This is the outer arm of a toy excavator, between a rocker and the scoop. On one straight line, a 2 mm pin from the rocker passes at 0 and the scoop's pin at 112 mm; both turn freely. Beside it, 0.2 mm from its face, a lever 6 mm high swings on the scoop's pin, 23.4 degrees from the stick's line toward the rocker when the scoop is open. After 40 degrees more, the stick must stop it. Half of a torsion spring sits in the stick round that pin: 3.8 mm outside, 3.6 mm long in all, of 0.5 mm wire, with a straight 6 mm leg toward the rocker. In the stick's own plane a link comes to rest on its edge, 3.5 mm off the line of the pins. The layer between neighbours is 5.2 mm thick. The drive can bend the stick with 0.15 N m. 20,000 a year, with spare holes for pupils.

The link's resting edge makes the bar 7 mm high, and the 5.2 mm layer makes it 5 mm thick. Bending is no worry: 149 N mm on about 40 mm³, at a spare hole, is under 4 MPa. Moulded ABS serves, and the mould can form the scoop's end with its spring seat and stop.

The seat is a pocket round the pin, 4.1 mm wide and 1.8 deep, for half of the coil. A 1 mm slot runs from it toward the rocker and holds the leg against its outer wall. The 7 mm height leaves 1.45 mm beside the pocket.

The bar runs 5 mm past the scoop's pin. On the corner of that tail a lug stands 2 mm above the face, cut so that the lever's flank meets it after 40 degrees.

Both pin holes are 2.1 mm with lead-ins, but the pocket cuts away the one on its side of the scoop's pin hole. Spare 1.6 mm holes follow at about 5 mm, but the last 6 mm before the scoop's pin stay solid under the spring's leg.

The model, in build123d:

```python
"""Stick bar. At the scoop's end it has a seat for the spring, and a lug on the corner of its tail that the lever swings up to."""

from math import acos, asin, atan2, cos, degrees, radians, sin
from build123d import *

SHAFT_D = 2
RUN_PLAY = 0.1
RUN_D = SHAFT_D + RUN_PLAY
FREE_D = 2.2  # a screw passes through
PILOT_D = 1.6  # a 2 mm screw forms its thread in it
PITCH = 5  # of the holes in bars and brackets
PLAY = 0.2  # between neighbours on a shaft
LEAD_IN = 0.3
DRAFT = 0.6  # degrees, on the lug's sides
SPRING_WIRE = 0.5
BAR_T = 5
BAR_H = 6
STICK_H = 7
BAR_R = 1
BAR_EDGE = 0.6
BAR_END = 3.2
STICK_END = 5
LEVER_L = 19
STICK_L = 112  # of stick and tilt link alike: longer than the boom, so that the scoop skims the floor as its curl begins
UPPER_ARM = 15.5
LOWER_ARM = 13
SCOOP_RANGE = [0, 40]
COIL_D = 3.3
COIL_LEG = 6
COIL_POCKET_D, COIL_POCKET_DEPTH, LEG_SLOT_W = 4.1, 1.8, 1
LUG_H = 2  # on the stick's tail: the lever meets it when the scoop is fully curled


def polar(length, angle):
    return Vector(length * cos(radians(angle)), length * sin(radians(angle)))


def heading(start, end):
    return degrees(atan2(end.Y - start.Y, end.X - start.X))


def corner_angle(a, b, opposite):
    return degrees(acos((a * a + b * b - opposite * opposite) / (2 * a * b)))


def resting_angles():
    """The angles of lever and rocker to the stick when the tilt link's end lies on the stick, where the spring keeps them."""
    slant = 0
    for _ in range(8):
        lift = STICK_H / 2 + (STICK_END - BAR_R) * sin(slant) + (STICK_H / 2 - BAR_R) * cos(slant) + BAR_R
        lever = degrees(asin(lift / LEVER_L))
        tilt_pin, stick_pin = polar(LEVER_L, lever), Vector(STICK_L, 0)
        link = heading(tilt_pin, stick_pin) + corner_angle(STICK_L, (stick_pin - tilt_pin).length, UPPER_ARM + LOWER_ARM)
        slant = radians(link)
    return lever, heading(stick_pin, tilt_pin + polar(STICK_L, link))


LEVER_TO_STICK, ROCKER_TO_STICK = resting_angles()


def rims(part, d):
    """The edges of the holes of that diameter."""
    return part.edges().filter_by(GeomType.CIRCLE).filter_by(lambda e: e.is_closed and abs(e.radius - d / 2) < 0.005)


def bar(holes, end=BAR_END, high=BAR_H, slot=None, corner=BAR_R, solid=None):
    """A square bar along x with holes {x: diameter} along z; those that take a pin have a lead-in at both ends.
    Spare holes, about a pitch apart, fill the stretches between them, except at the slot and in the stretch that stays solid."""
    given = sorted(holes)
    spare = [a + (b - a) * k / count for a, b in zip(given, given[1:]) for count in [int((b - a) / PITCH + 0.6)] for k in range(1, count)]
    spare = [x for x in spare if not (slot and slot[0] - PITCH < x < slot[1] + PITCH) and not (solid and solid[0] < x < solid[1])]
    with BuildPart() as body:
        with BuildSketch():
            with Locations((given[0] - BAR_END, 0)):
                RectangleRounded(given[-1] - given[0] + BAR_END + end, high, corner, align=(Align.MIN, Align.CENTER))
        extrude(amount=BAR_T / 2, both=True)
        fillet(body.edges().group_by(Axis.Z)[0] + body.edges().group_by(Axis.Z)[-1], BAR_EDGE)
        with BuildSketch():
            for x, d in {**dict.fromkeys(spare, PILOT_D), **holes}.items():
                with Locations((x, 0)):
                    Circle(d / 2)
            if slot:
                with Locations((sum(slot) / 2, 0)):
                    SlotCenterToCenter(slot[1] - slot[0], FREE_D)
        extrude(amount=BAR_T, both=True, mode=Mode.SUBTRACT)
        for d in sorted(set(holes.values()) - {PILOT_D, FREE_D}):
            chamfer(rims(body, d), LEAD_IN)
    return body.part


def spring_seat():
    """The room for half of the scoop's spring, under z = 0: its leg lies along x, against the slot's outer wall."""
    with BuildPart(mode=Mode.PRIVATE) as seat:
        with BuildSketch():
            Circle(COIL_POCKET_D / 2)
            with Locations((0, (COIL_D + SPRING_WIRE) / 2)):
                Rectangle(COIL_LEG + 0.5, LEG_SLOT_W, align=(Align.MIN, Align.MAX))
        extrude(amount=-COIL_POCKET_DEPTH)
    return seat.part


pivot = Pos(STICK_L, 0, BAR_T / 2) * Rot(0, 0, 180)
with BuildPart() as lug:
    with BuildSketch():
        RectangleRounded(2 * STICK_END, STICK_H, BAR_R)
        for curl, room in zip(SCOOP_RANGE, (PLAY, 0)):
            with Locations(Rot(0, 0, LEVER_TO_STICK + curl) * Pos(0, BAR_H / 2 + room)):
                Rectangle(LEVER_L, LEVER_L, align=(Align.CENTER, Align.MAX), mode=Mode.SUBTRACT)
    extrude(amount=BAR_EDGE + LUG_H)
    draft(lug.faces().filter_by(Axis.Z, reverse=True), Plane.XY, DRAFT)
with BuildPart() as stick:
    add(bar({0: RUN_D, STICK_L: RUN_D}, STICK_END, STICK_H, solid=(STICK_L - COIL_LEG, STICK_L)))
    with Locations(pivot):
        add(spring_seat(), mode=Mode.SUBTRACT)
    with Locations(pivot * Pos(0, 0, -BAR_EDGE)):
        add(lug.part)

result = stick.part
```
